Datum: floor under the load-wheel axis, on the truck's centre line; x forward, y left, z up.

- Joins the two wheel arms of a warehouse truck just behind its load axle.
- The arms' inner faces are at y = ±475.
- Each wheel carries up to 60 kN, 154 mm outside that face.
- Two 60 mm square scanner arms are welded to a flat front face at x = -130, at y = ±160, z = 140.
- A wire antenna hangs underneath on two M6 screws at x = -210, y = ±140.
- Room: the underside no lower than z = 80; the lowered cab comes down to z = 220.
- Dry hall, painted with the chassis.
- 150 a year.

The wheels stand outside their arms, so each tries to bend its arm outward: 60 kN x 0.154 m = 9.2 kN m at the beam's end. When one wheel crosses a floor joint, the beam is also twisted. A closed section handles both.

I take S355 rectangular tube, 160 x 120 x 10 mm, laid flat. It fills z = 80 to 200 and leaves 20 mm under the cab. Its section modulus is about 172 cm³ after the rounded corners and an antenna hole, so the bending stress is 54 MPa.

The tube is sawn square to 950 mm and welded between the arms. With 20 mm corner radii the front face keeps an 80 mm flat, enough for the 60 mm scanner arms. The 10 mm wall takes the antenna's M6 threads directly, so the only machining is two tapped holes.

The part in build123d (millimetres):

```python
"""Axle beam."""

import functools
from build123d import *

FRONT = (1, 0, 0)
RIGHT = (0, -1, 0)
PITCH = {3: 0.5, 4: 0.7, 5: 0.8, 6: 1.0, 8: 1.25, 10: 1.5, 12: 1.75, 16: 2.0, 20: 2.5, 24: 3.0}
CLEAR = {3: 3.4, 4: 4.5, 5: 5.5, 6: 6.6, 8: 9, 10: 11, 12: 13.5, 16: 17.5, 20: 22, 24: 25}
S355 = "structural steel S355"
GREY = "#737476 paint"


class Mount:
    """Where a screwed-on part sits: its places, the spots of its screws, their size and the thickness of its foot."""

    def __init__(self, places, spots, thread, foot):
        self.places, self.spots, self.thread, self.foot = places if isinstance(places, list) else [places], spots, thread, foot
        self.holes = [place * Pos(*spot) for place in self.places for spot in spots]
        self.heads = [hole * Pos(0, 0, foot) for hole in self.holes]


def two(x, y=0):
    return [(-x, -y), (x, y)]


CLEARANCE = 80
ARM_T = 50
ARM_OUT = 525
ARM_IN = ARM_OUT - ARM_T
AXLE_BEAM = dict(type="box", w=160, h=120, wall=10, r=20)
AXLE_BEAM_X = -210
FRONT_ANTENNA = Mount(Pos(AXLE_BEAM_X, 0, CLEARANCE) * Rot(180, 0, 90), two(140), 6, 6)


def register(function, name, entry):
    piece = functools.cache(function)
    piece.name, piece.entry = name or function.__name__[5:].replace("_", " ").capitalize(), entry
    return piece


def made(material, finish, **more):
    return lambda function: register(function, None, {"folder": function.__name__[5:], "material": material, "finish": finish, **more})


def thread(place, d, length, male=False, pitch=None):
    """A thread that starts at the place and runs against its z axis."""
    return {"male": male, "d": d, "pitch": pitch or PITCH[d], "from": list(place.position), "to": list((place * Pos(0, 0, -length)).position)}


def outline(points, plane=Plane.XY):
    """A polygon; a third number rounds that corner."""
    with BuildSketch(plane) as sketch:
        with BuildLine():
            Polyline([p[:2] for p in points], close=True)
        make_face()
        for x, y, radius in [p for p in points if len(p) > 2]:
            fillet(sketch.vertices().sort_by_distance((x, y, 0))[0], radius)
    return Sketch([f if f.normal_at().dot(plane.z_dir) > 0 else -f for f in sketch.sketch.faces()])


def rectangle(u, v, radius=None):
    """The corners of a rectangle over the two spans."""
    return [(a, b, radius) if radius else (a, b) for a, b in ((u[0], v[0]), (u[1], v[0]), (u[1], v[1]), (u[0], v[1]))]


def stock(section):
    """The section of a rolled channel, or of a round or rectangular tube."""
    w, h, wall = section.get("w"), section.get("h"), section["wall"]
    with BuildSketch() as sketch:
        if section["type"] == "tube":
            Circle(section["d"] / 2)
            Circle(section["d"] / 2 - wall, mode=Mode.SUBTRACT)
        elif section["type"] == "box":
            RectangleRounded(w, h, section["r"])
            RectangleRounded(w - 2 * wall, h - 2 * wall, section["r"] - wall, mode=Mode.SUBTRACT)
        else:
            Rectangle(w, h, align=(Align.CENTER, Align.MIN))
            with Locations((0, wall)):
                Rectangle(w - 2 * wall, h, align=(Align.CENTER, Align.MIN), mode=Mode.SUBTRACT)
    return sketch.sketch


def holes(places, d, depth=5000):
    """Through holes; depth limits them to the near wall."""
    with Locations(*places):
        Hole(d / 2, depth)


def foot(mount, w, h):
    """The foot of a bought unit, with its screw holes."""
    extrude(outline(rectangle((-w / 2, w / 2), (-h / 2, h / 2), 4)), mount.foot)
    holes(mount.spots, CLEAR[mount.thread])


@made(S355, GREY)
def make_axle_beam():
    with BuildPart() as part:
        extrude(Plane((AXLE_BEAM_X, 0, CLEARANCE + AXLE_BEAM["h"] / 2), x_dir=FRONT, z_dir=RIGHT) * stock(AXLE_BEAM), ARM_IN, both=True)
        holes(FRONT_ANTENNA.holes, 6, 15)
    return part.part


result = make_axle_beam()
```
